- Closes one side of a crawler's gear housing, holds the drive shaft's bearing and keeps water out at 60 m (0.59 MPa).
- Distances run along the shaft from the housing's middle.
- Housing: face at 8.5, bore 22, with a recess 24.8 across and 0.75 deep for a 1 mm O-ring; three M2.5 tapped holes on a 15.3 radius.
- Bearing 8 × 16 × 5, from 8.7 to 13.7; inner ring 10.6 outside.
- Shaft: seal land 7.95, from 14.0 to 19.8. Seals: O-ring 8 × 1.5 and lip seal 8 × 12 × 3.
- Bevel wheel inside: its back tapers at 45 degrees from 19.2 across at 6.3 to 15 across at 8.4.
- Sprocket turning round it: hollow 38 across up to 11.5, then 20 across up to 20.9.
- Allow 400 N radially through the bearing.
- 120 a year.

Bearing, seals and housing must share one axis, so this is a turned part in 316, with only the screw holes made on the mill.

A 21.96 mm pilot centres it in the housing. The flange, 37.2 mm across and 2.5 mm thick, covers the housing's O-ring and has its countersunk screws outside that ring, so no screw needs sealing. Water pressure pushes the flange onto its face.

The bearing drops in from the gear side against a shoulder. A relief 12.5 mm across keeps that shoulder off the turning inner ring. The mouth has a 1.8 mm chamfer, since the bevel wheel's back would otherwise touch it.

A 19 mm hub reaches out to 20 mm inside the sprocket, with 0.5 mm of air round it. It holds the lip seal at the end, where the grit arrives, and the O-ring behind it. The O-ring's groove is 10.6 mm across, which squeezes the cord by 12% on the land: light, because the shaft turns.

CAD program (FreeCAD, mm):

```python
"""Seal carrier."""

import math
import FreeCAD as App
import Part
from FreeCAD import Vector

CLEAR = {1.6: 1.8, 2: 2.4, 2.5: 2.9, 3: 3.4, 4: 4.5, 5: 5.5}
CONE = 2.24  # head of an ISO 10642 screw, in diameters
LEAD = 0.4  # lead-in chamfer
EDGE = 0.3  # broken edge
SLIP = 0.04  # a pilot is this much under its bore
GLAND_TURN = 1.3
SHAFT_GAP = 0.3  # a shaft in its seal bore
NECK_HALF = 8.5
GEAR_ROOM = 22
SHAFT_D = 8
DRIVE_BEARING, DRIVE_SEAT = (8, 10.6, 11, 16, 5), 8.7  # 688: bore, inner ring, outer ring, outside, width
CARRIER_IN, CARRIER_FLANGE, CARRIER_END, CARRIER_D, CARRIER_HUB, CARRIER_SCREW_R = 6.6, 11, 20, 37.2, 19, 15.3
CARRIER_GROOVE, CARRIER_GROOVE_W, CARRIER_RELIEF_D, CARRIER_MOUTH = 14.6, 1.85, 12.5, 1.8  # the mouth's chamfer clears the bevel wheel's back
LIP_D, LIP_W = 12, 3  # 8 x 12 x 3 shaft seal


def polar(radius, angle):
    return radius * math.cos(math.radians(angle)), radius * math.sin(math.radians(angle))


def ring_of(radius, count, first=0):
    return [polar(radius, first + 360 * k / count) for k in range(count)]


CARRIER_SCREWS = ring_of(CARRIER_SCREW_R, 3, 90)


def half_section(corners):
    """The face of a turned shape from its corners (radius, z); a third number is that corner's chamfer."""
    spots = [Vector(corner[0], 0, corner[1]) for corner in corners]
    points = []
    for k, corner in enumerate(corners):
        here = spots[k]
        if len(corner) == 2:
            points.append(here)
        else:
            points += [here + (spots[n % len(spots)] - here).normalize() * corner[2] for n in (k - 1, k + 1)]
    return Part.Face(Part.makePolygon(points + points[:1]))


def groove(radius, root, start, width):
    """The corners of a groove, in the order of the profile; the width is negative where that runs toward -z."""
    return [(radius, start), (root, start), (root, start + width), (radius, start + width)]


def countersunk(shape, z, spots, m, depth):
    head = CONE * m / 2
    for x, y in spots:
        shape = shape.cut(Part.makeCylinder(CLEAR[m] / 2, depth, Vector(x, y, z - depth)))
        shape = shape.cut(Part.makeCone(0, head, head, Vector(x, y, z - head)))
    return shape


seat, bore, pilot = DRIVE_BEARING[3] / 2, (SHAFT_D + SHAFT_GAP) / 2, (GEAR_ROOM - SLIP) / 2
shoulder, lip = DRIVE_SEAT + DRIVE_BEARING[4], CARRIER_END - LIP_W
carrier = half_section([
    (seat, CARRIER_IN, CARRIER_MOUTH), (pilot, CARRIER_IN, EDGE), (pilot, NECK_HALF), (CARRIER_D / 2, NECK_HALF),
    (CARRIER_D / 2, CARRIER_FLANGE, 0.2), (CARRIER_HUB / 2, CARRIER_FLANGE), (CARRIER_HUB / 2, CARRIER_END, LEAD),
    (LIP_D / 2, CARRIER_END, LEAD), (LIP_D / 2, lip), (bore, lip), *groove(bore, SHAFT_D / 2 + GLAND_TURN, CARRIER_GROOVE + CARRIER_GROOVE_W, -CARRIER_GROOVE_W),
    (bore, shoulder + EDGE), (CARRIER_RELIEF_D / 2, shoulder + EDGE), (CARRIER_RELIEF_D / 2, shoulder), (seat, shoulder),
]).revolve(Vector(0, 0, 0), Vector(0, 0, 1), 360)
carrier = countersunk(carrier, CARRIER_FLANGE, CARRIER_SCREWS, 2.5, CARRIER_FLANGE - NECK_HALF)

result = carrier
Part.show(result)
```
